An upright at the right end of a bench instrument ties the base, rear panel and two front rails together and carries the right cover. Positions are forward and up from its lower rear corner. Base screws, M4, come from below at 37, 297 and 547; rear panel screws, M4, at heights 72 and 292. The rails end on its inner face, with M4 screws 573 forward at heights 34, 50, 299 and 315. The cover's M4 bosses meet the outer face at 47 and 537 forward, heights 62 and 342. Fluid couplings and a socket pass inward between 347 and 497 forward, at height 122; so does the cover's earth lead, from a terminal at 127 forward, height 142. A lid rests 12 N on two M3 rubber buffers at 97 and 492 forward, height 395; its 3 mm rim hangs just inside the rear panel above height 365. The machine is lifted by hand, so mass counts. Build rate: 150 yearly.

The loads are small; what matters is holding screws on four sides. A flat plate does that without brackets if it is thick enough to tap in its edges. In 8 mm plate an M4 thread has 2 mm of metal on each side, so I use 8 mm 6061-T6, laser-cut to 579 x 395 mm and then tapped: 10 mm deep below, 9 mm at the rear. The rail and cover screws pass through plain 4.5 mm holes.

A window of 435 x 225 mm with 20 mm corners lets the couplings, socket and earth lead through and opens the bay when the cover is off. It also saves 435 x 225 x 8 mm of aluminium, about 2.1 kg. What remains is a closed ring, at least 67 mm wide, that keeps the plate square.

The upper rear corner is cut back 5 mm from height 360 upward, so the lid's rim passes with 2 mm to spare.

CAD program (OpenSCAD, mm):

```openscad
// Right frame, in the machine's coordinates: x forward, y to the right, z up.
//
// The plate's lower rear corner, from which the brief measures, lies at x = 3, z = 38; its inner face lies at y = 759.

$fn = 96;
eps = 0.01;

// Rotations that lead a tool from +z to the named direction
X = [0, 90, 0];
Y = [-90, 0, 0];
Z = [0, 0, 0];
DOWN = [180, 0, 0];

PITCH = [[3, 0.5], [4, 0.7]];
CLEAR = [[3, 3.4], [4, 4.5]];

function grid(xs, ys, zs) = [for (x = xs, y = ys, z = zs) [x, y, z]];

DEPTH = 595;
LENGTH = 780;
SHEET = 3;
BASE_TOP = 38;
PLATE = 8;
BOSS = 10;
RIGHT_Y = LENGTH - SHEET - BOSS - PLATE;
FRAME_FRONT = DEPTH - SHEET - BOSS;
RIGHT_TOP = 433;
FRONT_RAILS = [80, 345];
FOOT_SCREWS = grid([40, 300, 550], [RIGHT_Y + 4], [BASE_TOP]);
REAR_SCREWS = grid([SHEET], [RIGHT_Y + 4], [110, 330]);
RAIL_SCREWS = grid([FRAME_FRONT - 6], [RIGHT_Y], [for (z = FRONT_RAILS, k = [-8, 8]) z + k]);
RIGHT_BOSSES = grid([50, 540], [RIGHT_Y], [100, 380]);
LID_BUFFERS = grid([100, 495], [RIGHT_Y + 4], [RIGHT_TOP]);

module oblong(u0, u1, v0, v1, r) {
    offset(r = r) offset(delta = -r)
        translate([u0, v0]) square([u1 - u0, v1 - v0]);
}

module drill(d, points, way, depth) {
    for (p = points)
        translate(p) rotate(way) translate([0, 0, -eps])
            cylinder(d = d, h = depth + eps);
}

// A blind thread, with the core hole that runs on under it.
module tap(size, points, way, depth) {
    pitch = lookup(size, PITCH);
    drill(size, points, way, depth);
    drill(size - pitch, points, way, depth + 3 * pitch);
}

// The base and rear panel threads, and the front rails' screw holes.
module frame_screw_holes() {
    tap(4, FOOT_SCREWS, Z, 10);
    tap(4, REAR_SCREWS, X, 9);
    drill(lookup(4, CLEAR), RAIL_SCREWS, Y, PLATE + eps);
}

module profile() {
    difference() {
        // the step in the rear edge has an inner radius of 2
        offset(r = -2) offset(delta = 2)
            polygon([
                [SHEET, BASE_TOP], [FRAME_FRONT, BASE_TOP], [FRAME_FRONT, RIGHT_TOP],
                [PLATE, RIGHT_TOP], [PLATE, 398], [SHEET, 398]
            ]);
        oblong(80, 515, 115, 340, 20);
    }
}

difference() {
    translate([0, RIGHT_Y + PLATE, 0]) rotate([90, 0, 0])
        linear_extrude(PLATE) profile();
    frame_screw_holes();
    drill(lookup(4, CLEAR), RIGHT_BOSSES, Y, PLATE + eps);
    tap(3, LID_BUFFERS, DOWN, 6);
}
```
